Inside a welded sheet-steel cabinet, an upright wall must separate the 220 V side from the 24 V side and close the desk's left cheek. One per machine, 200 a year.

Datum: the cabinet's rear plane, where it meets the base. Forward and up, in mm, the inside of the hood runs from (0, 260.8) with a 1.2 thick lip hanging down to 245, along the roof to (140.4, 260.8), down the slope to (230.8, 139.6), then straight down to the base. Inside bend radius is 1.2. A shelf meets the wall's left face at height 160, a bay roof its right face at 143.

The iron's cord crosses at (207, 130) and a bundle of leads at (75, 218). Each gets a rubber grommet for a 20 mm hole, made for a 1.5 mm panel, coating included. The iron's plug, 18.5 across, must pass the cord's hole before the grommet is seated there.

This wall carries little; it has to fit the hood closely, so that it can be welded there and leave no gap between the two voltages. A flat laser-cut sheet follows the profile exactly, and no bend can spoil it.

I use 1.2 mm DC01. With its coat it suits the grommets' 1.5 mm groove, and it welds well to thin sheet. The edge copies the inside of the hood, with 1.2 mm corner radii so that it seats in the bends. At the rear it steps in by 1.2 mm above 245, to pass behind the lip.

Its lower edge is straight and stands on the base. The only openings are the two 20 mm holes. It is welded in and coated with the cabinet.

The part in CadQuery (millimetres):

```python
"""Partition. The brief's datum is at y = 155, z = 0; forward is -y, up is z, and the left face is at x = 0."""

import math
import cadquery as cq

BASE_REAR = 155
SHEET, BEND_R = 1.2, 1.2
CAB_FRONT = 14
CAB_H = 262
LIP = 17
CONSOLE_FRONT = -77
KNEE_H = 140
CORD_HOLE = (-52, 130)  # y and height in the partition
LOOM_HOLE = (80, 218)

# The upper edge of the wall follows the inside of the hood from the rear forward.
slope = math.atan2(CAB_H - KNEE_H, CAB_FRONT - CONSOLE_FRONT)
front, rear, top = CONSOLE_FRONT + SHEET, BASE_REAR - SHEET, CAB_H - SHEET
brow = CAB_FRONT + SHEET * math.tan(slope / 2)
knee = KNEE_H - SHEET * math.tan((math.pi / 2 - slope) / 2)

wall = (
    cq.Workplane("YZ")
    .polyline([(front, 0), (rear, 0), (rear, top), (brow, top), (front, knee)])
    .close()
    .extrude(SHEET)
    .edges("|X and (not <Z)")
    .fillet(BEND_R)
)

# below the hood's lip the wall reaches the rear
wall = wall.union(
    cq.Workplane("XY", origin=(0, rear, 0)).box(SHEET, SHEET, CAB_H - LIP, centered=False)
)

# the iron's plug passes the first
wall = wall.cut(
    cq.Workplane("YZ").pushPoints([CORD_HOLE, LOOM_HOLE]).circle(20 / 2).extrude(SHEET)
)

result = wall
```
